The user's palm rests on a plate that swivels at the end of this rod, held out in front of a moving linkage. Datum: the centre line of the linkage's arm.

- The arm is 12.7 mm round steel bar, cut at 45°. The rod leaves it at a right angle, toward the user, and the joint is permanent.
- The plate turns on a plastic bush of 10 mm bore. Plate and flange together are 18.5 mm long on the swivel, begin about 248 mm from the datum, and need 0.3 mm of play at each end.
- The plate is held on by a washer, 15 mm across, in a recess, and must be removable.
- The palm's face is 271 mm from the datum and carries 64 N in any direction across the rod.
- 40 a year.

The corner is the loaded end: 64 N × 271 mm = 17.3 N m. In 12.7 mm bar, the same as the arm, that is 86 MPa. S355 bears this easily as a steady load and welds well; the weld's fatigue life is to be tested. Equal bars also let both be cut at 45° and meet in a clean mitre, with no fitting between them.

The rod is sawn so that its centre line measures 248 mm from the corner to the swivel's shoulder. The swivel is turned on the same bar: 9.96 mm across and 19.1 mm long, which is the 18.5 mm stack plus its play. The step down from 12.7 mm gives the bush's flange a shoulder to run against, so no collar is needed.

An M5 thread in the tip takes the screw that holds the washer. The hole ends short of the shoulder, so the swivel is solid where it bends most.

The model, in build123d:

```python
"""Hand rod. The swivel's shoulder is at z = 0 and Z runs toward the arm, whose centre line crosses at z = HAND_REACH."""

import math
from typing import NamedTuple
from build123d import *

def tan(degrees):
    return math.tan(math.radians(degrees))


ROD = 12.7
EDGE = 0.5  # lead-in chamfers
PRINT_PLAY = 0.3
SLIP = 0.04
PITCH = {4: 0.7, 5: 0.8, 6: 1, 8: 1.25, 12: 1.25, 12.7: 1.27, 20: 1}  # ISO coarse threads to M8; M12 x 1.25, 1/2-20 UNF, M20 x 1
PLASTIC_BUSH_T = 1  # wall and flange of the plastic bushes
HAND_REACH = 248
SWIVEL_D = 10
SWIVEL_BEARING = 17.5
SWIVEL_L = PLASTIC_BUSH_T + SWIVEL_BEARING + 2 * PRINT_PLAY
UP = (Align.CENTER, Align.CENTER, Align.MIN)
POINT = 1 / tan(59) / 2  # length of a drill's point, in diameters


class Bore(NamedTuple):
    at: tuple
    way: tuple
    d: float
    depth: float
    thread: float = 0  # length of a thread of size d
    mouth: float = 0  # diameter of a 90 degree countersink
    reamed: bool = False
    hand: int = 1  # -1: a left-hand thread


def tapped(at, way, size, length, hand=1):
    return Bore(at, way, size, length + 2 * PITCH[size], thread=length, hand=hand)


def drill(*bores):
    for bore in bores:
        core = bore.d - PITCH[bore.d] if bore.thread else bore.d
        with Locations(Plane(bore.at, z_dir=bore.way)):
            Cylinder(core / 2, bore.depth, align=UP, mode=Mode.SUBTRACT)
            with Locations((0, 0, bore.depth)):
                Cone(core / 2, 0, core * POINT, align=UP, mode=Mode.SUBTRACT)
            if bore.thread:
                Cylinder(bore.d / 2, bore.thread, align=UP, mode=Mode.SUBTRACT)
            if bore.mouth:
                Cone(bore.mouth / 2, 0, bore.mouth / 2, align=UP, mode=Mode.SUBTRACT)


def step(d, z0, z1, mode=Mode.ADD):
    """One diameter of a round piece."""
    with Locations((0, 0, z0)):
        Cylinder(d / 2, z1 - z0, align=UP, mode=mode)


def rims(piece, *places):
    """The round edges about Z with these diameters and heights."""
    return [e for e in piece.edges().filter_by(GeomType.CIRCLE)
            if any(abs(e.radius - d / 2) < 1e-3 and (e.arc_center - Vector(0, 0, z)).length < 1e-3 for d, z in places)]


def rod(length, d=ROD, mitred=False):
    """A length of bar along Z; a mitre faces +X."""
    with BuildPart() as piece:
        step(d, 0, length + d * mitred)
        if mitred:
            split(bisect_by=Plane((0, 0, length), z_dir=(1, 0, 1)), keep=Keep.BOTTOM)
    return piece.part


HAND_ROD_THREAD = tapped((0, 0, -SWIVEL_L), (0, 0, 1), 5, 10.5)

with BuildPart() as piece:
    add(rod(HAND_REACH, mitred=True))
    step(SWIVEL_D - SLIP, -SWIVEL_L, 0)
    chamfer(rims(piece, (SWIVEL_D - SLIP, -SWIVEL_L)), EDGE)
    drill(HAND_ROD_THREAD)

result = piece.part
```
